- Guides one of the two sprung catches that keep a drone's battery pack in its bay.
- Datum: back of the pack's front plate (y = 0, rearward plus), on the catch's middle line, level with the pack's underside (z = 0).
- Catch: 27 mm wide, 14 deep, 14 high, underside at z = 5 when shut. Fingers lift it by 6 mm, and both ends of that travel need a stop. Its tongue, 14 mm wide, hangs down through the pack's floor.
- Pack's floor: 1.6 mm thick, with an opening for this piece, 35 mm wide and from y = 0 to 17.5.
- Spring: 5 mm across, upright at y = 10.3, from inside the catch up to z = 31; 3 to 6 N.
- Front plate: 5 mm thick, holes for 3.5 × 13 tapping screws at z = 35 and 66. A rib on its back, 5.5 mm wide, stands in this piece from y = 0 to 6 and up to z = 24.7, and guides the catch's front between the finger ears.
- The cells are pressed forward against this piece by foam; their fronts lie at y = 17, up to z = 66.
- Load: the tongue is pushed rearward with 41 N, between z = -5 and -3.5.
- 200 a year.

The piece is a small box with a stepped cavity, open to the front so that catch and spring go in before the front plate closes it. PA12 powder prints that shape without supports or tooling.

The chamber gives the catch 0.3 mm on every side and runs from z = 5 to 25, so its floor and roof are the two stops. In the floor a 15.2 mm slot lets the tongue through and leaves a 6.2 mm ledge on either side. The 41 N lands on the back wall, 2.4 mm thick. If its lowest 5 mm carried 50 N alone across the slot, allowing for the overhang, it would see about 20 MPa, under half of PA12's strength.

Above the roof a 5.8 mm groove holds the spring's upper end. The body continues there as an 11 mm post up to z = 71. It takes both screws, 8 mm deep each, and gives the cells a flat stop at y = 17 over their full height.

The part in CadQuery (millimetres):

```python
"""Catch housing."""

import cadquery as cq

PILOT_35 = 2.8
PACK_Z = 391
FACE_SCREW_Z = (457, 426)
CATCH_Z = 396
CATCH_H = 14
CATCH_W = 27
CATCH_DEPTH = 14
CATCH_TRAVEL = 6
BOLT_W = 14
BOLT_T = 8
CATCH_PLAY = 0.3
BOLT_MIDDLE = CATCH_DEPTH - BOLT_T / 2
SPRING_L = 20
SPRING_POCKET = (5.5, 8)
HOUSING_W = 34
HOUSING_DEPTH = 17


def at_z(z):
    return cq.Workplane("XY", origin=(0, 0, z))


def make_catch_housing():
    floor, play = CATCH_Z - PACK_Z, CATCH_PLAY
    roof, depth = floor + CATCH_H + CATCH_TRAVEL, CATCH_DEPTH + 2 * play
    spring_top = floor + CATCH_H - SPRING_POCKET[1] + SPRING_L
    top = FACE_SCREW_Z[0] - PACK_Z + 5
    on_back = (True, False, False)

    body = at_z(0).box(HOUSING_W, HOUSING_DEPTH, roof + 3, centered=on_back)
    tongue = at_z(roof).box(11, HOUSING_DEPTH, top - roof, centered=on_back)
    catch_room = at_z(floor).box(CATCH_W + 2 * play, depth, roof - floor, centered=on_back)
    bolt_slot = at_z(0).box(BOLT_W + 4 * play, depth, floor, centered=on_back)

    spring_d = SPRING_POCKET[0] + 0.3
    spring_room = (
        at_z(roof)
        .slot2D(2 * (play + BOLT_MIDDLE) + spring_d, spring_d, 90)
        .extrude(spring_top - roof)
    )
    pilots = (
        cq.Workplane("XZ")
        .pushPoints([(0, z - PACK_Z) for z in FACE_SCREW_Z])
        .circle(PILOT_35 / 2)
        .extrude(-12)
    )
    return (
        body.union(tongue)
        .cut(catch_room)
        .cut(bolt_slot)
        .cut(spring_room)
        .cut(pilots)
    )


result = make_catch_housing()
```
